Design the guard over the pump outlet on top of a pool robot. Heights are from the flat shell surface round the outlet, positions from the outlet's axis.

- The shell is 3 mm thick, with a 96 mm hole. Below it stands the flange of a water tube with an 88 mm bore.
- Two 4.2 mm pan-head screws, 60 mm to either side of the axis, pass through the guard and shell into that flange.
- The shell's flat surface ends at a radius of 82 mm. A moulding stub under 0.9 mm high may stand on it, 53.5 mm ahead of the axis.
- Moving pump parts begin 49 mm down. A 12 mm test finger must not pass.
- 17 m³/h flows out; keep the openings large.
- Sun and chlorinated water. 6,000 a year.

The finger sets the openings and the flow sets how thin the bars may be. Twelve spokes, 1.7 mm thick, run from a small hub to the rim, and a ring at 31.4 mm radius divides them. The largest circle that passes is 10.8 mm. About 44 cm² stays open, so 17 m³/h leaves at 1.1 m/s.

PP stands chlorinated water, with black pigment against the sun, and moulds well in such thin bars. All of them draw straight along the axis, so a plain two-part mould makes the piece.

A spigot 95.6 mm across and 2.8 mm deep centres the grille in the 96 mm hole and stops just short of the tube's flange. Two rounded ears carry the screws, with shallow pockets for their heads, and stay within 79 mm of the axis. Pockets 0.9 mm deep underneath clear the shell's moulding stub. There is one at each end, so the grille fits either way round.

The part in CadQuery (millimetres):

```python
"""Outlet grille."""

import math
import cadquery as cq

DRAFT = 1.0
FINE_DRAFT = 0.6
CLEAR = {2.9: 3.2, 3.5: 3.9, 4.2: 4.6, 3: 3.4, 4: 4.5, 5: 5.5}
GRILLE_SPIGOT, SPRUE_X, SPRUE_POCKET = 2.8, 53.5, (9, 0.9)
OUTLET_D, GRILLE_R, GRILLE_T, EAR_Y, EAR_R, SPOKES, SPOKE_T, GRILLE_RING_R, GRILLE_BORE = 96, 59, 3.5, 60, 19, 12, 1.7, 31.4, 87


def lean(height, degrees=DRAFT):
    return abs(height) * math.tan(math.radians(degrees))


def boss(d, z0, z1, draft=FINE_DRAFT, at=((0, 0),)):
    """A round of d at z0 that narrows toward z1."""
    height = z1 - z0
    cone = cq.Solid.makeCone(
        d / 2, d / 2 - lean(height, draft), abs(height), cq.Vector(0, 0, z0), cq.Vector(0, 0, height)
    )
    return cq.Workplane("XY").pushPoints(at).eachpoint(cone)


def make_outlet_grille():
    bore, depth = GRILLE_BORE, GRILLE_SPIGOT
    ears = [(0, -EAR_Y), (0, EAR_Y)]
    grille = (
        boss(2 * GRILLE_R, 0, GRILLE_T, 20)
        .union(boss(2 * EAR_R, 0, GRILLE_T, 20, ears))
        .union(boss(OUTLET_D - 0.4, 0, -depth, 5))
        .cut(boss(bore, -depth, GRILLE_T, -DRAFT))
        .union(boss(2 * GRILLE_RING_R + 3.6, -depth, GRILLE_T, 1.5))
        .cut(boss(2 * GRILLE_RING_R - 3.6, -depth, GRILLE_T, -1.5))
        .union(boss(14, -depth, GRILLE_T, 1.5))
        .cut(boss(9, -depth, GRILLE_T - 2))
    )

    length, height = bore / 2 - 4.5, GRILLE_T + depth
    spoke = (
        cq.Workplane("XY", origin=((bore / 2 + 6.5) / 2, 0, -depth))
        .rect(length, SPOKE_T)
        .workplane(offset=height)
        .rect(length - 2 * lean(height), SPOKE_T - 2 * lean(height))
        .loft(ruled=True)
    )
    for k in range(SPOKES):
        grille = grille.union(spoke.rotate((0, 0, 0), (0, 0, 1), k * 360 / SPOKES))

    screw_holes = cq.Workplane("XY").pushPoints(ears).circle(CLEAR[4.2] / 2).extrude(GRILLE_T)
    grille = grille.cut(screw_holes).cut(boss(10, GRILLE_T, 2, 5, ears))

    # room for the vestige of the shell's sprue, either way round
    return grille.cut(boss(SPRUE_POCKET[0], 0, SPRUE_POCKET[1], 20, [(-SPRUE_X, 0), (SPRUE_X, 0)]))


result = make_outlet_grille()
```
